Behind a router's bed a cable chain lies in a 150 mm wide steel tray close to the floor, and this part holds the tray out from one of the bed's feet. Take as datum the outer edge of the foot's steel sole, whose underside is 14 mm above the floor and runs 250 mm inward: the tray's floor must be level with that underside, on two M6 screws 34 and 146 mm outward, and along the bed the part has 52 mm of room on one side of the screw line, up to an upright plate, and 58 mm on the other, up to a levelling pad. Someone may step on the tray with 1 kN; 180 are made a year.

The tray must be level with the sole's underside, so the simplest part is a flat bar welded beneath the sole with its top face carrying the tray. Only 14 mm is free above the floor. A 10 mm bar leaves 4 mm.

I saw it from 100 x 10 mm S235 flat, which fits the 110 mm between upright and pad. It is 350 mm long: 180 mm lies under the sole for the weld and 170 mm stands out, 24 mm past the outer screw.

With 1 kN on the outer screw, the bar bends at the sole's edge: 1000 x 146 / (100 x 10² / 6) = 88 MPa. It sinks about 0.6 mm there, so it does not touch the floor. The two M6 threads are tapped straight through the 10 mm, in a jig.

CAD program (CadQuery, mm):

```python
"""Outrigger.

x = 0 is the bar's inner end, 180 inside the sole's outer edge, and x runs outward; y = 0 is the screw line; z = 0 is the bar's underside, 10 below the sole's.
OUTRIGGER_X and the first number of X_CHAIN_AT, the tray's middle, count from the front of the bed, where the sole's outer edge lies at 1030.
"""

import cadquery as cq

TRAY_SCREW_SPAN = 112
X_CHAIN_AT = (1120, 2620)
OUTRIGGER_X = (850, 1200)
OUTRIGGER_W = 100
OUTRIGGER_T = 10

result = (
    cq.Workplane("XY")
    .box(OUTRIGGER_X[1] - OUTRIGGER_X[0], OUTRIGGER_W, OUTRIGGER_T, centered=(False, True, False))
    .faces(">Z")
    .workplane(origin=(X_CHAIN_AT[0] - OUTRIGGER_X[0], 0, OUTRIGGER_T))
    .rarray(TRAY_SCREW_SPAN, 1, 2, 1)
    .hole(6)
)
```
